- Fixed half of a prosthetic finger's knuckle: it joins the finger to a nylon hand and limits its swing to 0–90°.
- Datum: knuckle axis; X to the fingertip, Z out of the back.
- Finger: a fork 6.2 mm wide, floor at x = 7.5, with a 3 mm pivot pin and a 2 mm stop pin, 5.7 mm out, at 220° from X toward Z when open, 130° shut.
- Link: 1.52 mm thick, central, on a 2 mm pin held here at (3.32, 2.24).
- Hand: a wall at x = −10. Behind it, a pocket 5.75 mm wide, to x = −19.3 and z = −7 to −0.7, its upper edge at the wall cut back 1.5 mm at 45°; ahead, room up to z = 10.3. In the thumb, the fifth place, the pocket runs from z = −7.3 to −1, and ahead of the wall a seat 5 mm wide comes down to z = 7.57 as far as x = −5.5, with a 3.6 mm radius at the wall, to take the block's round back.
- Fastener access: below in four places of five, above in the fifth.
- Load: 30 N at 65 mm, backward or sideways. Backward, the link also pulls 230 N, 2.9 mm from the axis.
- Wet use; 2,000 a year.

Pushed back, the stop pin presses with (30 × 65 + 230 × 2.9)/5.7 = 460 N. That calls for metal, and wet use for stainless steel. I mill the block from 303 flat bar: one side outline, 5.6 mm thick, with 0.3 mm free on each side in the fork.

The nose has a 7 mm radius. The pivot bore is 3.07 mm, so the pin runs free; the link's pin sits tight in 2.0 mm. A curved slot, 2.3 mm wide, stops the pin at both ends of its travel.

A 2 mm slit takes the link. Its floor leans 30°, which leaves solid steel round the end of the slot that stops the open finger.

The tang is 9 mm long and 6 mm high. Its M2.5 thread goes right through, so a screw can enter from either side. A sideways push may reach about 220 MPa beside the slit, close to yield; to be tested.

The model, in OpenSCAD:

```openscad
// Knuckle block.

$fn = 96;
eps = 0.01;

KNUCKLE_TRAVEL = 90;
PIN_D = 2;
PIN_TIGHT = 2;
KNUCKLE_FREE = 3.07;
STEEL_W = 5.6;
SLIT_W = 2;
NOSE_R = 7;
BLOCK_BACK = 10;
BLOCK_BACK_R = 3.6;
BLOCK_SLOPE = 5;
TANG_L = 9;
TANG_H = 6;
ROOT_R = 1.7;
BLOCK_SLIT_END = -3.4;  // the slit's floor leaves the block solid under and behind the stop slot
BLOCK_SLIT_LEAN = 30;
BLOCK_SCREW_X = -14;
BLOCK_SCREW_D = 2.5;
STOP_R = 5.7;
STOP_ANGLE = 220;
STOP_SLOT_W = 2.3;
CRANK_R = 4;
CRANK_ANGLE = 34;

function polar(r, angle) = r * [cos(angle), sin(angle)];

function arc(centre, r, start, sweep, steps) =
    [for (i = [0:steps]) centre + polar(r, start + sweep * i / steps)];

// Arc of radius r that rounds corner p between its neighbours a and b.
function fillet(a, p, b, r) =
    let (
        u = (a - p) / norm(a - p),
        v = (b - p) / norm(b - p),
        half = acos(u * v) / 2,
        centre = p + (u + v) / norm(u + v) * r / sin(half),
        from = p + u * r / tan(half) - centre,
        turn = sign(cross(p - a, b - p))
    )
    arc(centre, r, atan2(from[1], from[0]), turn * (180 - 2 * half), 24);

CRANK = polar(CRANK_R, CRANK_ANGLE);

module block_outline() {
    top = polar(NOSE_R, 90 - BLOCK_SLOPE);
    peak = top[1] + (top[0] + BLOCK_BACK) * tan(BLOCK_SLOPE);
    tail = -BLOCK_BACK - TANG_L;
    deck = TANG_H - NOSE_R;
    path = [
        top,
        [-BLOCK_BACK, peak],
        [-BLOCK_BACK, deck],
        [tail, deck],
        [tail, -NOSE_R],
        [0, -NOSE_R]
    ];
    radii = [0, BLOCK_BACK_R, ROOT_R, 1, 1];

    polygon(concat(
        arc([0, 0], NOSE_R, -90, 180 - BLOCK_SLOPE, 60),
        [for (i = [1:4]) each fillet(path[i - 1], path[i], path[i + 1], radii[i])]
    ));
}

// The stop pin meets its ends with the finger open and shut.
module stop_slot() {
    short = (STOP_SLOT_W - PIN_D) / 2 / STOP_R * 180 / PI;
    start = STOP_ANGLE - KNUCKLE_TRAVEL + short;
    sweep = KNUCKLE_TRAVEL - 2 * short;
    steps = 32;

    for (i = [0:steps - 1])
        hull()
            for (j = [i, i + 1])
                rotate(start + sweep * j / steps)
                    translate([STOP_R, 0])
                        circle(d = STOP_SLOT_W);
}

difference() {
    rotate([90, 0, 0])
        linear_extrude(height = STEEL_W, center = true)
            difference() {
                block_outline();
                stop_slot();
                circle(d = KNUCKLE_FREE);
                translate(CRANK)
                    circle(d = PIN_TIGHT);
            }

    rotate([0, -BLOCK_SLIT_LEAN, 0])
        translate([BLOCK_SLIT_END, -SLIT_W / 2, -15])
            cube([30, SLIT_W, 30]);

    translate([BLOCK_SCREW_X, 0, -NOSE_R - eps])
        cylinder(d = BLOCK_SCREW_D, h = TANG_H + 2 * eps);
}
```
